The hollow arms of a survey drone carry wiring from the body to the motors. Each end of each arm needs a stopper that keeps water out of the tube and holds the wires off its cut edge.

- Tube bore: 23 mm, carbon, smooth.
- Pin openings in the tube's wall: a slot 2.1 mm wide that runs 7 mm in from the body end, and a 2.1 mm hole centred 5 mm from the motor end. The stopper sits past them, with its outer face 14 mm in at the body end and 10 mm in at the motor end.
- Supply leads: two, 3 mm in diameter, 5 mm apart, centred 2 mm below the tube's axis.
- Signal cores: four, 1 mm in diameter, side by side at 1.25 mm pitch, centred 2.5 mm above the axis.
- The leads already have plugs on them, some 10 mm wide, when the stopper goes on.
- It must stay put under vibration and come out by hand for repair.
- Light rain, up to 40 °C.
- 640 a year.

Plugs that are wider than the leads rule out threading them through holes. So the bung is a flat disc with a slit from each opening to its edge, and it slips on sideways.

It is laser cut from 4 mm EPDM, which stands weather and needs no mould. At 23.7 mm it is 0.7 mm larger than the bore and holds by its own squeeze. That takes 2.2 mm off the circumference, more than the three 0.5 mm slits together, so they close at the edge as the bung goes in.

The two supply leads sit in 3 mm holes with 2 mm of rubber between them. The four cores share one slot, 4.85 x 1.1 mm, which keeps them in order. The supply slits run down and the core slit runs up, so no cut crosses the web between the two groups.

The bung alone doesn't keep water out: the round cores leave up to 1.9 mm² of their slot open, and the squeeze can't fill the corners between them. So once the bung is in place and the leads lie as they will stay, neutral-cure silicone of the alkoxy type, which gives off neither acid nor oxime to attack the copper, is pressed in between the cores. It covers the core slot, the supply holes and the slits on the outer face, some 2 mm thick, which ends 2 mm short of the pin hole at the motor end, and is left for a day to cure. For repair the silicone is peeled off, and a blunt hook through a slit draws the bung out.

The part in FreeCAD (millimetres):

```python
"""Arm bung. Pressed into each end of an arm, it stops the tube and holds the leads off its edge.
Silicone on its outer face, put on once it is in place, seals the slits and round the leads."""

import FreeCAD as App
import Part
from FreeCAD import Vector

ARM_D, ARM_WALL = 25, 1  # carbon tube
BUNG_T = 4
FEED_Y, FEED_DROP, RIBBON_RISE, CORE_PITCH = 2.5, 2, 2.5, 1.25  # the leads, about the arm's axis

bung = Part.makeCylinder(ARM_D / 2 - ARM_WALL + 0.35, BUNG_T)

cuts = []
for x in (-FEED_Y, FEED_Y):
    cuts.append(Part.makeCylinder(1.5, BUNG_T, Vector(x, -FEED_DROP, 0)))
    cuts.append(Part.makeBox(0.5, ARM_D, BUNG_T, Vector(x - 0.25, -FEED_DROP - ARM_D, 0)))

h, r = 3 * CORE_PITCH / 2, 1.1 / 2
a = Vector(-h, RIBBON_RISE - r, 0)
b = Vector(h, RIBBON_RISE - r, 0)
c = Vector(h, RIBBON_RISE + r, 0)
d = Vector(-h, RIBBON_RISE + r, 0)
slot = Part.Wire([
    Part.LineSegment(a, b).toShape(),
    Part.Arc(b, Vector(h + r, RIBBON_RISE, 0), c).toShape(),
    Part.LineSegment(c, d).toShape(),
    Part.Arc(d, Vector(-h - r, RIBBON_RISE, 0), a).toShape(),
])
cuts.append(Part.Face(slot).extrude(Vector(0, 0, BUNG_T)))
cuts.append(Part.makeBox(0.5, ARM_D, BUNG_T, Vector(-0.25, RIBBON_RISE, 0)))

for tool in cuts:
    bung = bung.cut(tool)

result = bung.removeSplitter()
Part.show(result)
```
